A small motor's control board sits in a chamber that is open at the back. Please design the lid. It keeps dust out and comes off whenever the board is exchanged.

The chamber's mouth is a recess 38.4 mm square with 6.5 mm corner notches; its outer corners have a radius of 2.9 mm, its inner ones 3.5 mm. The recess is 2.4 mm deep, and a silicone gasket, 0.4 mm thick when squeezed, lies on its ledge. In the middle of the lower side, a notch 4.4 mm wide goes through the rim to the recess's full depth, so that a blade can lift the lid. Four M2 countersunk screws with 4.5 mm heads stand at (15.9, 9.4) mm from the centre and at every 90° from there.

Nothing may stand out past the recess's rim. The only load is the gasket's squeeze and handling in the workshop. We need 1,800 a year.

A flat lid that must lie flush and press evenly on a gasket can be plain sheet. Aluminium 5052-H32, 2 mm thick, fills the recess exactly above the squeezed gasket. The thickness also suits the screws: their countersinks go 1.15 mm deep and leave 0.85 mm of straight hole.

The outline is laser-cut, since 1,800 a year do not call for a die, and the holes are drilled and countersunk in a jig. It follows the recess with 0.15 mm play all round, so the lid drops in without forcing yet covers the gasket.

The 2.2 mm holes let the heads find their places. At least 0.9 mm of metal remains between each sunk head and the edge.

The part in CadQuery (millimetres):

```python
"""Rear cover."""

import cadquery as cq

SIDE = 40
HALF = SIDE / 2
NOTCH, NOTCH_R = 13.5, 3.5  # corner notches clear the heads of M3 mounting screws
RIM = 0.8
RIM_R = 2.9
COVER_T, COVER_PLAY, COVER_SCREW = 2, 0.15, (15.9, 9.4)
BOARD_HOLE = 2.2
SUNK_HEAD_D = 4.5  # ISO 10642 M2


def all_round(x, y):
    """A point repeated at each quarter turn about the lid's centre."""
    return [(x, y), (-y, x), (-x, -y), (y, -x)]


COVER_HOLES = all_round(*COVER_SCREW)


def notched_square(inset, corner):
    """A plate that follows the motor's outline further in."""
    half, notch = HALF - inset, NOTCH - inset
    inner = cq.selectors.BoxSelector(
        (-notch - 0.1, -notch - 0.1, -1), (notch + 0.1, notch + 0.1, COVER_T + 1)
    )
    return (
        cq.Workplane("XY")
        .rect(2 * half, 2 * notch)
        .extrude(COVER_T)
        .union(cq.Workplane("XY").rect(2 * notch, 2 * half).extrude(COVER_T))
        .edges("|Z and (>X or <X or >Y or <Y)")
        .fillet(corner)
        .edges("|Z")
        .edges(inner)
        .fillet(NOTCH_R)
    )


cover = (
    notched_square(RIM + COVER_PLAY, RIM_R - COVER_PLAY)
    .faces(">Z")
    .workplane(origin=(0, 0, COVER_T))
    .pushPoints(COVER_HOLES)
    .cskHole(BOARD_HOLE, SUNK_HEAD_D, 90)
)

result = cover
```
